This bracket closes the back of a 60 mm square servo motor and carries the shaft's rear bearing. Datum: its joint face with the frame and the shaft axis; Z rearward, Y up.

- Frame bore: 56 H6. Corners clear M5 screws on a 70 mm circle.
- Bearing: 26 × 8 mm, front at Z 3.5, free to slide, 1 mm wave washer behind; 68 N radial, 40 N axial.
- Winding and its 52 mm board reach Z 6.7; the board's 34 mm bore leaves room for the bearing's hub.
- Four M3 tie screws, 59 mm circle, from 32 degrees; heads below Z 15.
- Cover: four M3 screws, 55 mm circle, from 60 degrees; 5.5 mm collars reach in to Z 14.2.
- Encoder spring: two M2.5 screws at X ±23.5, seat at Z 18.5.
- Earth lug: M3 from inside, radius 20.5, 30 degrees, seat at Z 11.5.
- Power lead: top opening 13 × 6.8 mm at Z 8.4; M2.5 screws at X ±11.75, Z 6.7.
- 20,000 a year.

So many bosses, recesses and a side opening at this volume point to die casting, in A380. A slide forms the lead's opening, which narrows inward by 2 degrees a side.

Two fits matter: the spigot, 55.97 mm and 1.8 mm long, and the bearing seat. Both are turned in one chucking, so that the bearing lines up with the frame. The seat is 26.02 mm, loose enough for the ring to slide, and ends at Z 12.5 for the washer. A 19 mm hole behind it lets the shaft out and leaves a ledge for the washer.

Tie-screw heads are 3 mm high and sit in recesses 3.5 mm deep. Two posts rise 3.5 mm for the encoder spring. The earth screw's boss runs on 1 mm past the rear face, which gives 4.5 mm of thread. The cover's collars drop into seats 0.8 mm deep, with the threads below them. A flat on top takes the lead's outlet.

The model, in CadQuery:

```python
"""Rear bracket."""

import math
import cadquery as cq

SIDE = 60
HALF = SIDE / 2
REAR_AT = 77
REAR_END_AT = 92
REAR_L = REAR_END_AT - REAR_AT
RELIEF_R, EDGE_R = 5, 2  # the corner reliefs clear an M5 socket head and its key
MOUNT_PCD = 70
TIE_PCD = 59
TIE_ANGLE = 32
DRAFT, CORE_DRAFT, STOCK = 1, 2, 0.5  # die castings: outside, inside, machining stock
LEAD_IN = 0.4
SEAT_D = 56
SPIGOT_PLAY = 0.03
SPIGOT_H = 1.8
ROOM_R = 26.6
REAR_SPIGOT_D = SEAT_D - SPIGOT_PLAY
REAR_BEARING, REAR_BEARING_AT = (10, 15.1, 26, 8), 80.5  # 6000
REAR_WALL_Z, REAR_WALL_R, REAR_KNEE_Z, REAR_HUB_R, REAR_HOLE_D = 12, 25, 7, 15.6, 19
WAVE_H = 1
REAR_SEAT_Z = REAR_BEARING_AT - REAR_AT
REAR_FLOOR_Z = REAR_SEAT_Z + REAR_BEARING[3] + WAVE_H
TIE_SINK = 3.5
TIE_HEAD_D = 6
COVER_THREAD = (2.5, 5.4, 3, 4.4)
M3_CLEAR = 3.4
EARTH_R = 20.5
EARTH_ANGLE = 30
EARTH_Z = 11.5
EARTH_POST_H = 1
WINDOW_CORNER = 2
COVER_PCD = 55
COVER_ANGLE = 60
STOP_D, STOP_SINK, STOP_BOSS_Z = 5.5, 0.8, 8  # a collar round each screw locates the cover and stops the gasket's squeeze at 25%
SPRING_AT = 95.5
EAR_R = 23.5
EAR_POST_H = SPRING_AT - REAR_END_AT
POWER_HOOD = dict(at=70.5, ear=(13.2, 11.75), window=(14.9, 6.8, 13))


def slope(degrees):
    return math.tan(math.radians(degrees))


def turned(u, v, degrees):
    """The point (u, v), turned about the origin."""
    c, s = math.cos(math.radians(degrees)), math.sin(math.radians(degrees))
    return u * c - v * s, u * s + v * c


def circle_of(pcd, count, first=0):
    return [turned(pcd / 2, 0, first + k * 360 / count) for k in range(count)]


MOUNT_HOLES = circle_of(MOUNT_PCD, 4, 45)
TIE_HOLES = circle_of(TIE_PCD, 4, TIE_ANGLE)
COVER_HOLES = circle_of(COVER_PCD, 4, COVER_ANGLE)
EAR_HOLES = circle_of(2 * EAR_R, 2)
EARTH_HOLE = turned(EARTH_R, 0, EARTH_ANGLE)
POWER_HOOD_HOLES = [(side * POWER_HOOD["ear"][1], POWER_HOOD["at"] + POWER_HOOD["ear"][0] - REAR_AT) for side in (-1, 1)]
POWER_WINDOW = (0, POWER_HOOD["at"] + POWER_HOOD["window"][0] - REAR_AT, *POWER_HOOD["window"][:0:-1])
POWER_SEAT = (-16, 16, -STOCK, REAR_L)  # flat seats for the hoods: across from and to, along from and to


def outline(points):
    """A closed outline through (u, v) or (u, v, corner radius)."""
    sketch = cq.Sketch().polygon([p[:2] for p in [*points, points[0]]])
    for u, v, radius in [p for p in points if p[2:]]:
        sketch = sketch.reset().vertices(cq.selectors.NearestToPointSelector((u, v, 0))).fillet(radius)
    return sketch.reset()


def revolved(points):
    """An outline of (radius, z), revolved about Z."""
    return cq.Workplane("XZ").placeSketch(outline(points)).revolve(360, (0, 0, 0), (0, 1, 0))


def body_corners():
    """The square with four relieved corners, as (x, y, corner radius)."""
    notch = MOUNT_HOLES[0][0] - RELIEF_R
    corner = [(HALF, notch, EDGE_R), (notch, notch, RELIEF_R), (notch, HALF, EDGE_R)]
    return [(*turned(x, y, 90 * k), r) for k in range(4) for x, y, r in corner]


def placed(solid, points, z):
    """Copies of a solid at the points, at height z."""
    return cq.Workplane("XY", origin=(0, 0, z)).pushPoints(points).eachpoint(lambda loc: solid.moved(loc), True)


def cones(points, z, bottom_r, top_r, height):
    """Cones that stand on height z."""
    return placed(cq.Solid.makeCone(bottom_r, top_r, height), points, z)


def drilled(d, depth, thread, thread_depth):
    """A blind tapped hole from z = 0 down, with the drill's point."""
    mouth = [(0, 0), (thread / 2, 0), (thread / 2, -thread_depth), (d / 2, -thread_depth)]
    return revolved([*mouth, (d / 2, -depth), (0, -depth - d / 2 / slope(59))])


def top_window(window):
    """A cored window in a top face, narrowing inward."""
    across, along, width, length = window
    section = cq.Sketch().rect(width, length).vertices().fillet(WINDOW_CORNER).reset()
    return cq.Workplane("XZ", origin=(across, HALF, along)).placeSketch(section).extrude(7, taper=CORE_DRAFT)


def top_seat(seat, depth=1):
    x0, x1, z0, z1 = seat
    return cq.Workplane("XY", origin=(x0, HALF - depth, z0)).box(x1 - x0, depth, z1 - z0, centered=False)


BEYOND = 45
REAR_SPIGOT = [(REAR_SPIGOT_D / 2 - LEAD_IN, -SPIGOT_H), (REAR_SPIGOT_D / 2, LEAD_IN - SPIGOT_H), (REAR_SPIGOT_D / 2, 0)]
REAR_BORES = [(REAR_BEARING[2] / 2 + LEAD_IN, REAR_SEAT_Z), (REAR_BEARING[2] / 2 + 0.01, REAR_SEAT_Z + LEAD_IN), (REAR_BEARING[2] / 2 + 0.01, REAR_FLOOR_Z),
              (REAR_HOLE_D / 2, REAR_FLOOR_Z), (REAR_HOLE_D / 2, REAR_L)]


def rear_room():
    """What the core forms inside the rear bracket."""
    mouth, lean, seat_r = -SPIGOT_H - STOCK, slope(CORE_DRAFT), REAR_BEARING[2] / 2 - 0.3
    room = revolved([(0, mouth), (ROOM_R + 0.2, mouth), (ROOM_R + 0.2 - (REAR_KNEE_Z - mouth) * lean, REAR_KNEE_Z), (REAR_WALL_R, REAR_WALL_Z, 1), (REAR_HUB_R + 0.5, REAR_WALL_Z, 1),
                     (REAR_HUB_R, REAR_SEAT_Z), (seat_r, REAR_SEAT_Z), (seat_r - 0.4, REAR_FLOOR_Z - STOCK, 0.8), (REAR_HOLE_D / 2 - 0.3, REAR_FLOOR_Z - STOCK),
                     (REAR_HOLE_D / 2 - 0.5, REAR_L), (0, REAR_L)])
    # Bosses for the screws of cover and earth
    return room.cut(cones(COVER_HOLES, STOP_BOSS_Z, 3, 3.5, 5)).cut(cones([EARTH_HOLE], EARTH_Z, 3, 3.5, 5))


def rear_casting():
    return (
        cq.Workplane("XY", origin=(0, 0, -STOCK))
        .placeSketch(outline(body_corners()))
        .extrude(REAR_L + STOCK, taper=DRAFT)
        .union(top_seat(POWER_SEAT))
        .union(revolved([(0, 0), (REAR_SPIGOT_D / 2 + 0.6, 0), (REAR_SPIGOT_D / 2 + 0.4, -SPIGOT_H - STOCK), (0, -SPIGOT_H - STOCK)]))
        # Posts for the encoder's spring, and a pad that lengthens the earth screw's thread
        .union(cones(EAR_HOLES, REAR_L, 3, 2.8, EAR_POST_H))
        .union(cones([EARTH_HOLE], REAR_L, 3.1, 3, EARTH_POST_H))
        # Seats for the cover's collars
        .cut(cones(COVER_HOLES, REAR_L - STOP_SINK, STOP_D / 2 + 0.2, STOP_D / 2 + 0.3, STOP_SINK))
        .cut(rear_room())
        .cut(top_window(POWER_WINDOW))
        .cut(cones(TIE_HOLES, REAR_L - TIE_SINK, TIE_HEAD_D / 2 - 0.15, TIE_HEAD_D / 2 + 0.05, TIE_SINK))
    )


through_holes = (
    cq.Workplane("XY")
    .pushPoints(TIE_HOLES).circle(M3_CLEAR / 2)
    .pushPoints(EAR_HOLES).circle(1.25)
    .pushPoints([EARTH_HOLE]).circle(1.5)
    .extrude(BEYOND, both=True)
)
hood_holes = cq.Workplane("XZ", origin=(0, HALF, 0)).pushPoints(POWER_HOOD_HOLES).circle(1.25).extrude(9)

result = (
    rear_casting()
    .cut(revolved([(0, -SPIGOT_H), *REAR_SPIGOT, (BEYOND, 0), (BEYOND, -BEYOND), (0, -BEYOND)]))
    .cut(revolved([(0, REAR_SEAT_Z), *REAR_BORES, (0, REAR_L)]))
    .cut(through_holes)
    .cut(placed(drilled(*COVER_THREAD).val(), COVER_HOLES, REAR_L - STOP_SINK))
    .cut(hood_holes)
)
```
